- Seals a reticle pod's door against its lift-off hood. It stays in the hood and comes out by hand for washing.
- Datum: the door's outer edge, 204 × 206 mm with R10 corners; heights from the hood's underside.
- Groove in the hood: 0.5 to 3 mm in from the edge, open downward at 16 mm, floor at 18 mm.
- Sealing face on the door: flat at 13 mm height, from 3 to 8 mm in from the edge; a step rises at 8 mm. Latches reach 3 mm in.
- The hood closes by its weight. The seal may take 5 N in all.
- When the pod is carried, the door hangs 1.4 mm lower and must still be sealed.
- Clean room, deionised water, low outgassing; static charge must drain. 100 a year.

Five newtons round some 800 mm of edge rules out squeezing a solid cord, so the seal is a thin lip that bends. FKM outgasses little once post-cured. The grade is carbon-filled, so that static drains, and of 60 Shore A: the common 75 is about twice as stiff and would take some 8 N. A joint would leak, and the ring is therefore pressed in one piece in a two-plate mould, with the partings clear of the sealing edge.

The lip is 0.8 mm thick and slopes inward and down by 30°. Its free tip hangs at 10.9 mm, so the door bends it by 2.1 mm, with about 4 N by estimate. With the door 1.4 mm lower, 0.7 mm of bend is left.

The tip meets the flat 6.4 mm in, beyond the latches. As it bends it slides to about 7.2 mm, still short of the step. The foot is 0.2 mm wider than its groove on each side; that grip holds it without glue and lets it be pulled out.

The part in build123d (millimetres):

```python
"""Gasket. A moulded lip seal, drawn free. Its foot is pushed into the hood's groove, and pulls out for washing or renewal. The origin is at the door's middle, level with the hood's underside."""

import math
from build123d import *

DOOR_W, DOOR_D, DOOR_T, DOOR_R = 204, 206, 16, 10  # with its bottom plate
RIM_H = 13
GASKET_AT, GASKET_W, GASKET_DEEP = 0.5, 2.5, 2  # the gasket's groove, in from the door's edge
GASKET_SEAT = DOOR_T + GASKET_DEEP
LIP_AT, LIP_T, LIP_SLOPE, LIP_NECK, LIP_BEND = 6.4, 0.8, 30, 1.1, 2.1  # the door's rim bends the lip so far, with about 4 N in all, and by 0.7 when it hangs on the latches
LIP_GRIP = 0.2  # the foot is so much a side wider than its groove
LIP_TIP = Vector(LIP_AT, RIM_H - LIP_BEND)
LIP_HEEL = LIP_TIP + Vector(-1, math.tan(math.radians(LIP_SLOPE))) * (LIP_AT - GASKET_AT + LIP_GRIP)
LIP_TOP = LIP_TIP + Vector(0, LIP_T).rotate(Axis.Z, -LIP_SLOPE)


def door_plan(inset=0):
    with BuildSketch() as plan:
        RectangleRounded(DOOR_W - 2 * inset, DOOR_D - 2 * inset, DOOR_R - inset)
    return plan.sketch


outer, inner = LIP_HEEL.X, GASKET_AT + GASKET_W + LIP_GRIP
root = LIP_TOP + Vector(-1, math.tan(math.radians(LIP_SLOPE))) * (LIP_TOP.X - outer - LIP_NECK)
edge = door_plan().wire()
with BuildPart() as gasket:
    with BuildSketch(Plane(edge @ 0, x_dir=(edge % 0).rotate(Axis.Z, 90), z_dir=edge % 0)):  # inward from the door's edge, and up
        Polygon(LIP_HEEL, LIP_TIP, LIP_TOP, root, (inner, DOOR_T), (inner, GASKET_SEAT), (outer, GASKET_SEAT), align=None)
    sweep(path=edge)

result = gasket.part
```
